- A folding ladder's step: one tread to each side of a central spine. It is also the crank that folds the ladder.
- Datum: the step's centre; x right, y up, z forward.
- It turns 90 degrees on two 16 mm steel sleeves along z, at (-20, 20) and (20, -20) mm.
- Each sleeve runs between tube legs with inner faces at z = ±25.4 mm. At the rear leg lie a 24 x 1.5 mm washer and a wave spring, 22 mm across and 2.9 mm high, pressing with 130 N.
- The spine's two loops are 22.2 mm tube. Open and folded, they stand 17.8 mm apart, and wider in between. The step must stop the turn at both ends.
- Identical steps sit 267 mm above and below; folded treads overlap.
- Foot room on each side: 115 mm wide, outside x = ±31, and 40 mm deep.
- Load: 1,780 N at x = ±113 mm.
- Wet bare feet, salt, sun.
- 6,000 a year; one mould is affordable.

At 6,000 a year one mould pays, so treads, crank and stop become a single part in PA6-GF30.

The treads are staggered by 40 mm and joined by an S-shaped hub. With their crowns they are 39.2 mm thick, so folded neighbours pass with 0.8 mm between them. They reach 188 mm to each side and are 45 mm deep.

The mould draws along the pivots. From front and rear, pockets with 0.6 degrees of draft leave a 2.8 mm middle web and 2 mm ribs every 17 mm along the treads. Slides form the grip pads.

The near sleeve takes 5.9 kN, or 5,900 / (16 x 45) = 8 MPa in the bore. The 23.5 mm bosses round the 16.3 mm bores run into the lug along 4 mm arcs, which avoids a sharp corner where the tread pulls.

The square lug is about 17.7 mm wide at the legs' centres, so it just fits between the loops at both ends of the turn. A shallow dish at the rear makes up for the washer's thickness and seats the spring.

The part in FreeCAD (millimetres):

```python
"""Step."""

import FreeCAD as App
import Part
from FreeCAD import Vector
from math import acos, cos, degrees, radians, sin, sqrt, tan

TUBE_D, BEND_R = 22.2, 36.5  # 7/8 in tube; the legs of a loop are two radii apart
CRANK = 20  # a pivot lies this far beside, and above or below, the middle of its step
WAVE_D = 22
HUB_WASHER = (17, 24, 1.5)  # DIN 988: bore, outside, thickness
DISH_FLOOR, DISH_RIM = 23, 30  # the wave spring's seat in the hub runs out gently
STEP_W, TREAD_H, RIB = 45, 35, 2
CROWN, STEP_WALL = 2.1, 2  # a low crown on a thin wall keeps the sections under 6 mm
TIP, TIP_R = 188, 7
TIP_DOME, TIP_WALL = 75, 1.7  # a fuller dome leaves a lump that no core reaches
HUB_START, HUB_R, THROAT_R = -5, 38, 14
CELLS, CELL_PITCH, FIRST_RIB, CELL_R = 8, 17, 45, 2.2
WEB, HUB_WEB, TIE, BOSS_D, STEP_BORE, DRAFT = 2.8, 4, 2.6, 23.5, 16.3, 0.6
BLEND_R = 4  # between a boss and the lug
LUG, LUG_END, LUG_R, LUG_HOLE, LUG_HOLE_PITCH = 18, 47, 1.5, 5.8, 7.4
PAD_ROWS, PADS, PAD_PITCH, ROW_PITCH, FIRST_PAD, PAD_R = 5, 8, 16, 8, 55, 2.5
GROOVE_W, GROOVE_DEPTH = 1.4, 1
TUBE_R = TUBE_D / 2
SLEEVE_END = BEND_R - TUBE_R
WAVE_SEAT = HUB_WASHER[2] - STEP_W / 2  # the hub is dished by the washer's thickness
BOSSES = [(-CRANK, CRANK), (CRANK, -CRANK)]
X_AXIS, Z_AXIS = Vector(1, 0, 0), Vector(0, 0, 1)
TREAD_FACES = [
    App.Placement(
        Vector(0, -s * CRANK, 0),
        App.Rotation(Z_AXIS, 90 - 90 * s) * App.Rotation(X_AXIS, flip),
    )
    for s in (1, -1)
    for flip in (0, 180)  # undersides
]


def half_turn(shape):
    return shape.rotated(Vector(), Z_AXIS, 180)


def rectangle(width, height):
    """The outline of a rectangle round the origin."""
    x, y = width / 2, height / 2
    return Part.makePolygon(
        [Vector(-x, -y, 0), Vector(x, -y, 0), Vector(x, y, 0), Vector(-x, y, 0), Vector(-x, -y, 0)]
    )


def rounded(outline, radius):
    """The outline with round corners."""
    return outline.makeOffset2D(-radius).makeOffset2D(radius)


def drafted(outline, start, end):
    """A solid that stands on the outline at one height and narrows by the draft up to another."""
    narrowed = outline.makeOffset2D(-abs(end - start) * tan(radians(DRAFT)), 2)
    return Part.makeLoft(
        [outline.translated(Vector(0, 0, start)), narrowed.translated(Vector(0, 0, end))], True
    )


def step_edge(grow=0):
    """The top of the step: left tread, over the hub, down to the right tread."""
    top, turn = CRANK + TREAD_H / 2 + grow, acos(1 - 2 * CRANK / (HUB_R + THROAT_R))
    hub_r, throat_r = HUB_R + grow, THROAT_R - grow
    throat_x = HUB_START + (HUB_R + THROAT_R) * sin(turn)

    def on_hub(angle):
        return Vector(HUB_START + hub_r * sin(angle), top - hub_r * (1 - cos(angle)), 0)

    def in_throat(angle):
        return Vector(
            throat_x - throat_r * sin(angle), top - 2 * CRANK + throat_r * (1 - cos(angle)), 0
        )

    return [
        Part.makeLine(Vector(-TIP - 1, top, 0), on_hub(0)),
        Part.Arc(on_hub(0), on_hub(turn / 2), on_hub(turn)).toShape(),
        Part.Arc(on_hub(turn), in_throat(turn / 2), in_throat(0)).toShape(),
        Part.makeLine(in_throat(0), Vector(TIP + 1, top - 2 * CRANK, 0)),
    ]


def step_outline(grow=0):
    top = step_edge(grow)
    bottom = [half_turn(edge) for edge in top]
    ends = [
        Part.makeLine(top[-1].Vertexes[-1].Point, bottom[0].Vertexes[0].Point),
        Part.makeLine(bottom[-1].Vertexes[-1].Point, top[0].Vertexes[0].Point),
    ]
    return Part.Wire([*top, ends[0], *bottom, ends[1]])


def crown(at, edge):
    """The arc of a crowned face whose edges lie at that height, across the plane x = at."""
    return Part.Arc(
        Vector(at, edge, -STEP_W / 2), Vector(at, edge + CROWN, 0), Vector(at, edge, STEP_W / 2)
    ).toShape()


def step_body():
    """The solid crank, crowned above and below, with domed tips."""
    left, hub, throat, right = step_edge()
    high, low = CRANK + TREAD_H / 2, TREAD_H / 2 - CRANK
    turn = degrees(hub.Length / hub.Curve.Radius)
    throat_x = right.Vertexes[0].X
    skin = [
        crown(-TIP - 1, high).extrude(Vector(left.Length, 0, 0)),
        crown(HUB_START, high).revolve(hub.Curve.Center, Vector(0, 0, -1), turn),
        crown(throat_x, low).revolve(throat.Curve.Center, Vector(0, 0, -1), turn),
        crown(throat_x, low).extrude(Vector(right.Length, 0, 0)),
    ]
    above, below = crown(TIP + 1, low), half_turn(crown(-TIP - 1, high))
    sides = [
        Part.makeLine(a.Point, b.Point) for a, b in zip(above.Vertexes, below.Vertexes)
    ]
    skin.append(Part.Face(Part.Wire([above, sides[1], below, sides[0]])))
    flank = Part.Face(step_outline())
    shell = Part.makeShell(
        skin
        + [half_turn(face) for face in skin]
        + [flank.translated(Vector(0, 0, z)) for z in (-STEP_W / 2, STEP_W / 2)]
    )

    dome = Part.makeSphere(TIP_DOME).rotated(Vector(), Z_AXIS, 90)
    dome = dome.translated(Vector(TIP - TIP_DOME, -CRANK, 0))
    beyond = Part.makeBox(
        STEP_W, 2 * STEP_W, 2 * STEP_W, Vector(TIP - STEP_W / 2, -CRANK - STEP_W, -STEP_W)
    ).cut(dome)
    body = Part.makeSolid(shell).cut(beyond).cut(half_turn(beyond))
    tip_edges = [
        edge
        for face in body.Faces
        if isinstance(face.Surface, Part.Sphere)
        for edge in face.Edges
        if abs(edge.CenterOfMass.z) < STEP_W / 4
    ]
    return body.makeFillet(TIP_R, tip_edges)


def hub_pockets():
    """Cells between the hub's slanted ribs. A level tie takes the pull of a tread's top on past the throat, to the lug."""
    y = LUG / 2 + BLEND_R
    x = sqrt((BOSS_D / 2 + BLEND_R) ** 2 - (CRANK - y) ** 2) - CRANK
    boss_at = Vector(*BOSSES[0], 0)
    # a boss pulls on the lug along one arc, tangent to both
    blend = Part.Face(
        Part.makePolygon([boss_at, Vector(x, 0, 0), Vector(x, y, 0), boss_at])
    ).cut(Part.Face(Part.Wire(Part.makeCircle(BLEND_R, Vector(x, y, 0)))))
    rib = Part.Face(rectangle(RIB, TIP))
    cross_rib = rib.rotated(Vector(), Z_AXIS, -45)
    boss = Part.Face(Part.Wire(Part.makeCircle(BOSS_D / 2)))
    boss = boss.rotated(Vector(), Z_AXIS, 45)  # the circle starts inside a rib
    walls = [
        Part.Face(rectangle(LUG, LUG)),
        rib.rotated(Vector(), Z_AXIS, 45),
        *[boss.translated(Vector(*at, 0)) for at in BOSSES],
        blend,
        half_turn(blend),
        *[cross_rib.translated(Vector(*at, 0)) for at in [(0, 0), *BOSSES]],
        Part.Face(rectangle(TIP, TIE)),
    ]
    pockets = Part.Face(step_outline(-STEP_WALL)).common(
        Part.Face(rectangle(2 * FIRST_RIB - RIB, TIP))
    )
    for wall in walls:
        pockets = pockets.cut(wall)
    return [rounded(pocket.OuterWire, 0.7) for pocket in pockets.Faces]


def tread_pockets():
    """Upright pockets along both treads."""
    height = TREAD_H - 2 * STEP_WALL
    start, dome = FIRST_RIB + (CELLS - 1) * CELL_PITCH + RIB / 2, TIP - TIP_DOME
    dome_r = sqrt(TIP_DOME**2 - STEP_W**2 / 4) - TIP_WALL
    end = dome + sqrt(dome_r**2 - height**2 / 4)
    corners = [
        Vector(end, height / 2, 0),
        Vector(start, height / 2, 0),
        Vector(start, -height / 2, 0),
        Vector(end, -height / 2, 0),
    ]
    # its outer side follows the tip
    outer = Part.Arc(corners[-1], Vector(dome + dome_r, 0, 0), corners[0]).toShape()
    last = Part.Wire([*Part.makePolygon(corners).Edges, outer])
    cell = rounded(rectangle(CELL_PITCH - RIB, height), CELL_R)
    pockets = [rounded(last, CELL_R).translated(Vector(0, -CRANK, 0))]
    for k in range(CELLS - 1):
        pockets.append(cell.translated(Vector(FIRST_RIB + (k + 0.5) * CELL_PITCH, -CRANK, 0)))
    return pockets + [half_turn(pocket) for pocket in pockets]


def pocket_core(mouth, web):
    """The drafted core of a pocket, from the rear of the step up to the web."""
    return drafted(mouth, -STEP_W / 2, -web / 2)


def grip_grooves():
    """The grooves round the staggered pads on top of a tread that lies along +x."""
    floor = TREAD_H / 2 - GROOVE_DEPTH
    pads = [
        Vector(
            FIRST_PAD + (k + row % 2 / 2) * PAD_PITCH, floor, (row - PAD_ROWS // 2) * ROW_PITCH
        )
        for row in range(PAD_ROWS)
        for k in range(PADS)
    ]
    around, pad = [
        Part.Face(rounded(rectangle(PAD_PITCH + grow, ROW_PITCH + grow), PAD_R))
        .rotated(Vector(), X_AXIS, 90)
        .extrude(Vector(0, 2 * CROWN, 0))
        for grow in (GROOVE_W, -GROOVE_W)
    ]
    blocks = [around.translated(at) for at in pads]
    grooves = blocks[0].multiFuse(blocks[1:]).removeSplitter()
    grooves = grooves.cut([pad.translated(at) for at in pads])
    below = Part.makePolygon(
        [
            Vector(0, floor, STEP_W / 2),
            Vector(0, floor - STEP_WALL, STEP_W / 2),
            Vector(0, floor - STEP_WALL, -STEP_W / 2),
            Vector(0, floor, -STEP_W / 2),
        ]
    )
    section = Part.Face(Part.Wire([crown(0, floor), *below.Edges]))
    return grooves.cut(section.extrude(Vector(2 * TIP, 0, 0)))


grip = True

lug_holes = [
    Part.makeCone(
        LUG_HOLE / 2,
        LUG_HOLE / 2 - LUG_END * tan(radians(DRAFT)),
        LUG_END,
        Vector(x, y, -LUG_END),
    )
    for x in (-LUG_HOLE_PITCH / 2, LUG_HOLE_PITCH / 2)
    for y in (-LUG_HOLE_PITCH / 2, LUG_HOLE_PITCH / 2)
]
cores = Part.makeCompound(
    [pocket_core(pocket, WEB) for pocket in tread_pockets()]
    + [pocket_core(pocket, HUB_WEB) for pocket in hub_pockets()]
    + lug_holes
)

# it fills the gap between the loops when open and when folded, and is the stop
lug = drafted(rounded(rectangle(LUG, LUG), LUG_R), STEP_W / 2, LUG_END)

# the rear is like the front, but for wave springs in place of the bosses
sleeves = [Part.makeCylinder(WAVE_D / 2, SLEEVE_END, Vector(x, y, 0)) for x, y in BOSSES]
bores = [
    Part.makeCylinder(STEP_BORE / 2, 2 * LUG_END, Vector(x, y, -LUG_END)) for x, y in BOSSES
]
dishes = [
    Part.makeCone(
        DISH_FLOOR / 2, DISH_RIM / 2, HUB_WASHER[2], Vector(x, y, WAVE_SEAT), Vector(0, 0, -1)
    )
    for x, y in BOSSES
]
step = (
    step_body()
    .multiFuse([lug, lug.mirror(Vector(), Z_AXIS), *sleeves])
    .cut(bores)
    .cut(dishes)
    .cut(cores)
    .cut(cores.mirror(Vector(), Z_AXIS))
)
if grip:
    grooves = grip_grooves()
    for tread_face in TREAD_FACES:
        placed = grooves.copy()
        placed.Placement = tread_face
        step = step.cut(placed)

result = step
Part.show(result)
```
